Two folding propeller blades are joined to a drone's motor by this part, 3,000 of which are needed a year. With z = 0 on the motor bell, it is centred on a head 17.95 mm across and 2.5 high, and held by four M4 screws at (±10, ±10); each blade has an eye 38 mm across, which turns with its washers between z = 9 and 24 on a bolt at x = ±36, with an 8 mm shoulder down to z = 6.15, then an M6 thread. A strap at z = 24 joins the bolts and takes half of each blade's 4 kN pull; the blades must swing 92.5° either way for stowing and be stopped soon after, and 9 N m of torque and 235 N of lift pass through.

Each bolt brings 2 kN into the hub through a short shoulder. The seat is 8 mm across and 2.85 mm deep, so it bears 2,000 / 22.8 = 88 MPa. That is why I choose 7075-T6, milled from a block. The M6 thread runs on below the seat through the rest of the 9 mm plate.

The plate is a bar 26 mm wide that swells to a 48 mm disc in the middle. An 18 mm bore fits over the shaft's head.

Between the blade eyes stands a block 32 mm square with 4 mm corners. It clears each eye by 1 mm, and the blade's shank meets its corner at about 94 degrees, just past the stowed place. Without it a loose blade could swing in over the hub. The block ends 0.4 mm under the strap, so the strap is clamped only at its bolts. The M4 heads sit deep in the block, in 8 mm bores.

The part in FreeCAD (millimetres):

```python
"""Hub. z = 0 lies on the bell; the block in the middle stops the blades and stays just under the strap."""

import math
import FreeCAD as App
import Part
from FreeCAD import Vector

CLEAR = {3: 3.4, 4: 4.5, 5: 5.5, 6: 6.6}
SPOT_D = 8
BELL_TOP = 84
SHAFT_HEAD = (18, 2.5)
BLADE_PIVOT, HUB_W, HUB_DISC_D, HUB_T, HUB_BLOCK, HUB_CORNER = 36, 26, 48, 9, (32, 32), 4
HUB_GAP, HUB_SEAT, HUB_SCREWS = 0.4, 9.5, [(x, y) for x in (-10, 10) for y in (-10, 10)]
WASHER_T = 1
STRAP_T = 3
BLADE_ROOT_T = 13
DISC_GAP = 1.15
BOLT_D = 8
BOLT_L = 22
BOLT_THREAD = 6
BLADE_Z = BELL_TOP + HUB_T + WASHER_T + BLADE_ROOT_T / 2
STRAP_Z = BLADE_Z + BLADE_ROOT_T / 2 + WASHER_T
BOLT_Z = STRAP_Z + STRAP_T + DISC_GAP
BOLT_SEAT = BOLT_L - (BOLT_Z - BELL_TOP - HUB_T)


def holes(places, d, depth):
    return [Part.makeCylinder(d / 2, depth, Vector(*at)) for at in places]


def upright_edges(shape):
    return [e for e in shape.Edges if e.BoundBox.ZLength > 1]


def hub_plate():
    x, r = BLADE_PIVOT, HUB_W / 2
    slot = Part.Wire([
        Part.LineSegment(Vector(-x, -r, 0), Vector(x, -r, 0)).toShape(),
        Part.Arc(Vector(x, -r, 0), Vector(x + r, 0, 0), Vector(x, r, 0)).toShape(),
        Part.LineSegment(Vector(x, r, 0), Vector(-x, r, 0)).toShape(),
        Part.Arc(Vector(-x, r, 0), Vector(-x - r, 0, 0), Vector(-x, -r, 0)).toShape(),
    ])
    plate = Part.Face(slot).extrude(Vector(0, 0, HUB_T))
    plate = plate.fuse(Part.makeCylinder(HUB_DISC_D / 2, HUB_T)).removeSplitter()
    corners = [e for e in upright_edges(plate)
               if abs(math.hypot(e.CenterOfMass.x, e.CenterOfMass.y) - HUB_DISC_D / 2) < 1e-3]
    return plate.makeFillet(6, corners)


def hub_block(z):
    block = Part.makeBox(HUB_BLOCK[0], HUB_BLOCK[1], z[1] - z[0],
                         Vector(-HUB_BLOCK[0] / 2, -HUB_BLOCK[1] / 2, z[0]))
    return block.makeFillet(HUB_CORNER, upright_edges(block))


def blade_pivots(z=0):
    return [(side * BLADE_PIVOT, 0, z) for side in (1, -1)]


top = STRAP_Z - BELL_TOP - HUB_GAP
hub = hub_plate().fuse(hub_block((HUB_T, top))).removeSplitter()
for tools in (
    holes([(0, 0, 0)], SHAFT_HEAD[0], top),
    holes([(*p, 0) for p in HUB_SCREWS], CLEAR[4], top),
    holes([(*p, HUB_SEAT) for p in HUB_SCREWS], SPOT_D, top),
    holes(blade_pivots(), BOLT_THREAD, HUB_T),
    holes(blade_pivots(HUB_T - BOLT_SEAT), BOLT_D, BOLT_SEAT),
):
    hub = hub.cut(tools)

result = hub.removeSplitter()
Part.show(result)
```
